A vertical hinge in a tool-support arm has a removable 10 mm pin that must not be left to bend. Design the sleeve that stands round it and serves as the journal.

Measure from the middle of the hinge. The fork's inner faces are at plus and minus 24.1 mm. Between them turns a tang 46 mm high, with a flanged, woven-lined bush pressed into each end. The bushes have a 16 mm bore and an 18 mm seat, and each reaches 16 mm into the tang, which leaves 14 mm between them.

At full reach the hinge carries 350 N m of bending while it swings slowly by hand. Users draw the pin to take the arm apart, and the sleeve must not drop out when they do. Grit is about. Three per arm, 360 a year.

The 350 N m reach the sleeve through two bushes whose centres are 30 mm apart, so each presses with 11.7 kN. The sleeve passes this to the pin near the fork faces, about 9 mm further out. If it bends alone it sees 350/0.048 x 0.009 = 66 N m, or 193 MPa in a 16 x 10 mm section. Heat-treated 42CrMo4 carries that and gives the lining a hard partner.

It is turned and reamed from bar in one clamping, and the two journals are ground 0.04 mm under 16 mm.

A length of 48.1 mm fills the 48.2 mm fork with 0.1 mm to spare, so the pin has almost no free span left to bend in.

A collar of 17.6 mm diameter and 13.6 mm length sits between the bushes. It passes through the 18 mm seat but not through a bush, so the sleeve goes in before the second bush and stays in the tang when the pin is drawn. All end edges are chamfered by 0.5 mm to guide the pin and the bushes.

CAD program (CadQuery, mm):

```python
"""Hinge sleeve."""

import cadquery as cq

TANG_H = 46
HINGE_PIN_D = 10
HINGE_BUSH = (16, 18, 16, 24, 1)
FORK_GAP = TANG_H + 2 * HINGE_BUSH[4] + 0.2


def both_sides(*half):
    """Corners below the x axis, from left to right, and their mirror images."""
    return (*half, *((x, -y) for x, y in half[::-1]))


def turned(*profile):
    """A round piece about z from (radius, z) corners."""
    return cq.Workplane("XZ").polyline(profile).close().revolve(360, (0, 0, 0), (0, 1, 0))


def hinge_sleeve_profile():
    """It stands on the pin from prong to prong. Its collar lies between the bushes, and keeps it in the tang when the pin is drawn."""
    bore, r, collar = HINGE_PIN_D / 2, HINGE_BUSH[0] / 2 - 0.02, HINGE_BUSH[1] / 2 - 0.2
    end, shoulder = 0.05 - FORK_GAP / 2, HINGE_BUSH[2] + 0.2 - TANG_H / 2
    return both_sides((bore, end + 0.5), (bore + 0.5, end), (r - 0.5, end), (r, end + 0.5), (r, shoulder), (collar, shoulder))


result = turned(*hinge_sleeve_profile())
```
